- Gives the magnets of an air bearing carriage something to pull on, so that the carriage is held against the front of a granite bridge.
- Datum: middle of the bridge's lower front edge; x along it, y back, z up.
- It is glued into a recess in the stone, on a film of about 0.1: back wall at y 20, ceiling at z 300, x from -500 to 500, end corners of radius 30. The front must not stand proud of y 0. A moving cover passes underneath at z 264.
- Six magnets of 40 x 15 run 0.5 in front of it, over z 266.5 to 298.5 and 62 either side of the carriage's middle, which travels from x -187 to 243.
- Their pull is at most 2 kN: 6 x 600 mm² x 0.54 N/mm².
- An M6 earth stud arrives from behind at x -300, z 282.5.
- Clean room at 20 °C, no oil or grease. 12 a year.

The magnets need iron, and no air pad runs on this face. Bright flat bar of mild steel, 35 x 20, therefore serves: it is sawn to 800 mm, ground on its back and tapped once. Nickel plating keeps rust off where no oil is allowed.

The strip is 19.8 mm deep, measured over the plating, in a recess of 20 mm. At the bar's full 20 mm, the glue would push its front 0.1 mm proud of y 0; at 19.8 mm the front lies 0.1 mm behind it. The gap to the magnets is then 0.6 mm instead of 0.5, which costs a little of their pull. Bright bar can also bow by about 1 mm over this length, so it is clamped straight against the back wall and the ceiling while the glue cures. A downward bow could otherwise reach the moving cover, which passes 1 mm below.

The magnets sweep from x -249 to 305. Centred on the travel, the strip runs from -372 to 428, so 123 mm of steel remains beyond them at each end. If an end came close to the magnets, it would pull the carriage lengthwise.

Half the flux of a 40 mm magnet, at about 1.2 T, has to pass along the 19.8 mm depth: 1.2 x 20 / 19.8 = 1.2 T, which mild steel carries without saturating.

The earth thread lies outside the sweep. Its hole is blind, 15 mm deep, and leaves 4.8 mm of unbroken steel at the front.

The model, in OpenSCAD:

```openscad
// Upper preload strip. The origin is the middle of its own lower front edge,
// which lies at x 28, y 0.1, z 265 from the bridge's datum; the axes run the same way.

$fn = 96;

eps = 0.01;

M6_PITCH = 1;
X_MID = 28;  // the middle of the carriage's travel
UPPER_STRIP = [800, 19.8, 35];  // its depth is over the plating, and leaves room for glue in a recess of 20
EARTH_BAR_X = -300;
STRIP_EARTH_THREAD = [EARTH_BAR_X - X_MID, UPPER_STRIP[1], UPPER_STRIP[2] / 2];

// A hole along +z from the origin, open at its start.
module hole(d, depth) {
    translate([0, 0, -eps])
        cylinder(d = d, h = depth + eps);
}

// Blind threads; the core hole runs three pitches deeper.
module tapped(m, depth, pitch) {
    hole(m, depth);
    hole(m - pitch, depth + 3 * pitch);
}

difference() {
    translate([-UPPER_STRIP[0] / 2, 0, 0])
        cube(UPPER_STRIP);
    translate(STRIP_EARTH_THREAD)
        rotate([90, 0, 0])
            tapped(6, 12, M6_PITCH);
}
```
